A child reverses and stops a toy ride with a tiny slide switch, whose slider is too small and weak for fingers. Design what the finger touches. Datum: the middle of the slider's tip; x outward, y along the travel, z up.
- The slider is 3 mm wide along y and 2.4 mm high. It moves 3 mm each way and needs about 2 N.
- Behind, the board's end and a rail form a stop face at x = −4.85.
- In front, a cover wall runs from x = −3.3 to −2.2. Its opening is 12 mm wide and reaches from z = −3.1 up to the box.
- Between them the room is 24.4 mm wide, from z = −3.55 to 4.25.
- The battery box's side is at x = 1.95. Nothing may stand out beyond it.
- Hard pushes, inward or sideways, must end on the cover or stop face.
- It must not fall out.
- One a kit; 50,000 kits a year.

Fingers push far harder than 2 N, so the knob has to pass force to its surroundings. A flange of 16.4 by 6.8 mm and 1.2 mm thick lies between the stop face and the cover wall, with 0.15 mm behind it and 0.2 mm in front. It can't be pulled out, and an inward push lands on the stop face.

The part that reaches through the opening is 6 mm square. In a 12 mm opening it stops after 3 mm each way on the wall. It ends flush with the box's side, where it isn't knocked, and two shallow flutes in its end give the fingertip a hold.

A socket 5.15 mm deep takes the slider. It is 0.04 mm tighter than the slider both ways, so it presses on without glue. Its floor lies 0.45 mm beyond the slider's tip, so the flange lands 0.3 mm before the floor can touch the slider. In a socket 4.85 mm deep that distance would be only 0.15 mm, no more than the gap behind the flange, and a hard inward push could reach the slider as soon as the stop face. Under the flutes 1.1 mm of plastic is left.

Acetal slides on the cover without grease and bears the press fit. The injection mould parts at the flange's back; the core forms the socket and no slide is needed.

The part in CadQuery (millimetres):

```python
"""Switch knob. It caps the switch's slider, along z from the back of its flange. The cover guides and stops it, and so takes the finger's force."""

import cadquery as cq

DRAFT = 0.6  # degrees
BOX = 62.6
BOARD_RIGHT = 24.5
SWITCH_X = 21.3
SLIDER, SLIDER_GRIP = (8, 3, 2.4), 0.04
KNOB, KNOB_X, KNOB_TIP, KNOB_FLANGE = 6, BOARD_RIGHT + 0.15, BOX / 2, (1.2, 16.4, 6.8)  # its tip lies flush with the box's side

length = KNOB_TIP - KNOB_X
flange = (
    cq.Workplane("XY")
    .placeSketch(cq.Sketch().rect(KNOB_FLANGE[2], KNOB_FLANGE[1]).vertices().fillet(0.6))
    .extrude(KNOB_FLANGE[0])
)
cap = (
    cq.Workplane("XY", origin=(0, 0, KNOB_FLANGE[0]))
    .placeSketch(cq.Sketch().rect(KNOB, KNOB).vertices().fillet(0.6))
    .extrude(length - KNOB_FLANGE[0], taper=DRAFT)
)
knob = flange.union(cap).faces(">Z").edges().chamfer(0.3)

flutes = (  # two flutes for the fingertip
    cq.Workplane("YZ")
    .pushPoints([(-KNOB / 6, length + 0.3), (KNOB / 6, length + 0.3)])
    .circle(0.7)
    .extrude(KNOB / 2, both=True)
)
pocket = (
    cq.Workplane("XY")
    .rect(SLIDER[2] - SLIDER_GRIP, SLIDER[1] - SLIDER_GRIP)
    .extrude(SWITCH_X + SLIDER[0] + 0.5 - KNOB_X)  # so deep that the flange lands before the slider is touched
)
knob = knob.cut(flutes).cut(pocket)
knob = (
    knob.faces("<Z")
    .edges(cq.selectors.BoxSelector((-SLIDER[2], -SLIDER[1], -0.1), (SLIDER[2], SLIDER[1], 0.1)))
    .chamfer(0.3)
)

result = knob
```
